Design the shaft that delivers a door operator's torque. Datum is the middle between its bearings; right is plus.

- Ball bearings, bore 25.4, with rings from 64 to 82 on each side.
- An idler's bush, bore 25.4, from 17.5 to 39.7.
- The last chain wheel's hub, from 40 to 63.5, with a 6.35 square key 23 long.
- A small sprocket's hub from 102 to 121, also on a 6.35 key.
- The installer's door sprocket, on either end: bore 25.4, 6.35 key, hub up to 60 long, starting at 125 on the right or −95 on the left.

Set collars and, in the two keyed hubs, set screws over the keys hold everything endwise. With the door jammed the shaft passes 155 N m, and the door chain pulls 3.1 kN at 135. The unit may be 420 wide. Dry rooms, 3,000 a year.

All the bores are 25.4 and collars and set screws do the locating, so the shaft needs no shoulders. It is C45 bar turned to 25.37 over its whole length, with 2 mm chamfers.

It runs from −178 to 197, 375 in all, which holds a 60 hub at either end. On the right a single keyway from 37 to the end serves the chain wheel, the small sprocket and the door sprocket, and every hub can slide on over it. The left keyway starts at −95. Both are 6.35 wide and about 3.5 deep. The last chain wheel's square key needs the full width almost from 40, so the right one's round end lies 2.7 under the idler's bush, where a sharp edge would scrape the bronze. An 8 mm countersink at 90° breaks that edge, by 0.3 at the sides and 0.8 at the tip.

With the door sprocket on the right, the worst bending is near the right bearing, where the keyway passes through. The door chain bends it with 3.1 × 64 = 198 N m, about 140 MPa. With 50 MPa of torsion the combined stress is near 170 MPa, and C45 yields above 300. An 8 mm cross hole goes through at −38.

The model, in OpenSCAD:

```openscad
// Output shaft, along z: 0 is the middle between the bearings, plus is right.

$fn = 96;

OUTPUT_D = 25.4;
OUTPUT_X = [-178, 197];
OUTPUT_KEY = 6.35;
KEYWAY_X = [-95, 37];
CROSS_HOLE_X = -38;
PLAY = 0.03;
COUNTERSINK_D = 8;  // 90 degrees, in the right keyway's round end

start = OUTPUT_X[0];
end = OUTPUT_X[1];

function keyseat_floor(d, key) = round((d / 2 - key / 2 - 0.3) * 10) / 10;

// A round-ended seat in a shaft, toward +x.
module keyseat(d, key, length, middle) {
    translate([keyseat_floor(d, key), 0, middle])
        rotate([0, 90, 0])
            linear_extrude(key)
                hull()
                    for (side = [-1, 1])
                        translate([side * (length - key) / 2, 0])
                            circle(d = key);
}

// A round bar from start to end, with both ends chamfered.
module bar(d, chamfer) {
    r = d / 2;
    rotate_extrude()
        polygon([
            [0, start],
            [r - chamfer, start],
            [r, start + chamfer],
            [r, end - chamfer],
            [r - chamfer, end],
            [0, end]
        ]);
}

difference() {
    bar(OUTPUT_D - PLAY, 2);

    // 1/4 in keyways: the left for the door sprocket, the right for all the keyed hubs
    for (keyway = [[KEYWAY_X[0], start - 5], [KEYWAY_X[1], end + 5]])
        keyseat(OUTPUT_D, OUTPUT_KEY, abs(keyway[1] - keyway[0]), (keyway[0] + keyway[1]) / 2);

    // cross hole
    translate([0, 0, CROSS_HOLE_X])
        rotate([90, 0, 0])
            cylinder(h = OUTPUT_D, r = 4, center = true);

    // breaks the keyway's edge under the idler's bush
    translate([OUTPUT_D / 2 - 2, 0, KEYWAY_X[1] + OUTPUT_KEY / 2])
        rotate([0, 90, 0])
            cylinder(h = 3, r1 = COUNTERSINK_D / 2 - 2, r2 = COUNTERSINK_D / 2 + 1);
}
```
